- A pipe robot's head turns about this part, which stands still and joins it to a coupling hose.
- Datum: hose-side face of the outer bearing; positive away from the hose.
- Bearings: two 6005 (25 mm bore, 12 wide) at 0 to 12 and 32 to 44, with a spacer between.
- Gear wheel: 25 mm bore, hub from 44 to 77, keyway for a 6 × 6 × 20 key. Then a KM5 lock nut, M25 × 1.5, from 77 to 84.
- Shaft seal: 30 mm, from −2 to −9.
- Hose: M24 × 1.5 union nut from −36. Its tail butts at −52, with two opposite dogs 5.9 wide and 5.5 long inside 21.5 mm.
- A 6.5 mm cable and two 4 mm tubes pass through, in a 14 mm sealing insert.
- Torque 28 N m, peak 40; pull 1,000 N.
- Sewage at the hose end. Yearly need: 20.

Everything here is stacked on one axis, so the piece is turned, with bearing seats and lock-nut thread in one chucking. 304 keeps the seal's track and the open hose end from rusting.

A 30 mm shoulder at 0 stops the stack of bearings, spacer and wheel; the nut at the other end clamps it. The same 30 mm carries the seal. The bore is 14 mm right through, for the lines and their insert.

Torque enters by the key and leaves by two slots, 6 mm wide, which take the dogs, so the hose nut only holds the tail in. At peak each dog presses with 40 / (2 × 0.0089) = 2.2 kN on about 21 mm², or 109 MPa, half of what 304 yields at. The thinnest full ring is the 21.5 mm thread relief: 40 N m there gives 25 MPa in shear. Under the key seat 2 mm of wall remains.

The model, in build123d:

```python
"""Swivel shaft. Here x runs toward the hose, and the brief's datum lies at x = 386."""

from build123d import *

LEAD_IN = 0.5
GEAR_XS = (311, 327)
SHAFT_D = 25
SHAFT_BORE = 14
SHAFT_XS = (300, 438)
SEAL_D = 30
BEARING_6005, BEARING_XS = (25, 32, 47, 12), (342, 374)  # bore, inner ring, outside, width
LOCK_NUT_X = 302
HOSE_NUT_XS = (422, 450)
HOSE_THREAD = 24
DOG_W = 6
DOG_L = 5.5
X = Vector(1, 0, 0)
Z = Vector(0, 0, 1)
CUT = Mode.SUBTRACT


def outline(points, radius=0, mode=Mode.ADD):
    """A closed outline in the open sketch; a third number rounds that corner, radius all others."""
    corners = [Vector(p[0], p[1]) for p in points]
    if sum(a.cross(b).Z for a, b in zip(corners, corners[1:] + corners[:1])) < 0:
        corners, points = corners[::-1], points[::-1]
    face = Face(Wire.make_polygon(corners))
    for corner, point in zip(corners, points):
        if r := point[2] if len(point) > 2 else radius:
            face = face.fillet_2d(r, [face.vertices().sort_by_distance(corner)[0]])
    add(face, mode=mode)


def contour(start, steps, way, edge):
    """(place, radius) along a turned face; way is 1 outside and -1 inside. Each shoulder open to an end is chamfered, but for those deep in a bore."""
    points = []
    for d, end in steps:
        first, last = d if isinstance(d, tuple) else (d, d)
        points += [p for p in ((start, first / 2), (end, last / 2)) if p not in points]
        start = end
    result = []
    for k, (at, r) in enumerate(points):
        before, after = points[:k], points[k + 1:]
        rise = way * (r - before[-1][1]) if before and before[-1][0] == at else 9 * (not before)
        fall = way * (r - after[0][1]) if after and after[0][0] == at else 9 * (not after)
        if way < 0 and (at - points[0][0] if rise > edge else points[-1][0] - at) > 3 * r:
            result.append((at, r))
        elif edge and rise > edge and after and after[0][1] == r and all(way * r > way * p[1] for p in before):
            result += [(at, r - way * edge), (at + edge, r)]
        elif edge and fall > edge and before and before[-1][1] == r and all(way * r > way * p[1] for p in after):
            result += [(at - edge, r), (at, r - way * edge)]
        else:
            result.append((at, r))
    return result


def turned(start, outside, inside=(), axis=Axis.Z, edge=LEAD_IN, mode=Mode.ADD):
    """Revolves steps of (diameter, end) from start; a pair of diameters is a cone, and a bore of 0 is solid."""
    inside = inside or [(0, outside[-1][1])]
    hollow = [(at, r if r > edge else 0) for at, r in contour(start, inside, -1, edge)]
    hollow = [p for p in hollow if p[1] or p[0] in [start] + [end for _, end in inside]]
    points = contour(start, outside, 1, edge) + hollow[::-1]
    with BuildSketch(Plane.XY if axis == Axis.X else Plane.ZX) as section:
        outline(points)
    revolve(section.sketch, axis, mode=mode)


def key_seat(plane, length, width):
    """DIN 6885 seat in a shaft; plane lies on the shaft's skin."""
    with BuildSketch(plane) as seat:
        SlotOverall(length, width)
    extrude(seat.sketch, amount=-(width / 2 + 0.5), mode=CUT)


WHEEL_KEY = Plane((GEAR_XS[1], 0, -SHAFT_D / 2), X, -Z).location

outside = [(SHAFT_D, LOCK_NUT_X + 7), (SHAFT_D - 2.5, LOCK_NUT_X + 10), (SHAFT_D, BEARING_XS[1] + BEARING_6005[3]), (SEAL_D, HOSE_NUT_XS[0] - 1),
           (HOSE_THREAD - 2.5, HOSE_NUT_XS[0] + 2), (HOSE_THREAD, SHAFT_XS[1])]
with BuildPart() as shaft:
    turned(SHAFT_XS[0], outside, [(SHAFT_BORE, SHAFT_XS[1])], Axis.X)
    key_seat(Plane(WHEEL_KEY), 20, 6)
    with BuildSketch(), Locations((SHAFT_XS[1], 0)):  # slots for the hose's dogs
        SlotCenterToCenter(2 * DOG_L, DOG_W)
    extrude(amount=SEAL_D, both=True, mode=CUT)

result = shaft.part
```
